- Four of these hold a servo motor's plate parallel to, and above, the base plate of a belt drive.
- Datum: top face of the base plate.
- Between the plates run two pulleys and a belt. The highest turning part, a washer on the large pulley, reaches 40 above the datum.
- An M8 screw passes through each pillar into the base plate, and clamps with about 15 kN.
- The motor plate has 9 mm wide slots at these points, and slides along them when the belt is tightened.
- The belt pulls with up to 720 N from motor torque.
- Dry, under a guard.
- 720 a year.

This is a spacer under a screw, so a plain turned ring is enough: 18 outside, 9 bore, 44 long, in C45 and blackened.

The length leaves 4 above the highest turning part. More would only move the motor farther out.

The outside has to bridge a 9 mm slot. On an 18 mm end face that leaves about 100 mm² of contact, so 15 kN presses with 150 MPa, which mild steel plate still bears. A 14 mm ring would leave roughly a third of that area and crush the slot's edges. The ring's own section is 191 mm², at 79 MPa.

Friction from four screws, 4 x 15 kN x 0.15 = 9 kN, holds the motor against a 720 N belt pull, so the pillars need no spigots or dowels. Turned from 19.05 bar, the outside takes one light cut. The four in a drive must match in length, since they set the motor parallel.

The part in CadQuery (millimetres):

```python
"""Pillar."""

import cadquery as cq

PILLAR_L = 44

outside = 18
bore = 9
length = PILLAR_L

sleeve = cq.Workplane("XY").circle(outside / 2).circle(bore / 2).extrude(length)

result = sleeve
```
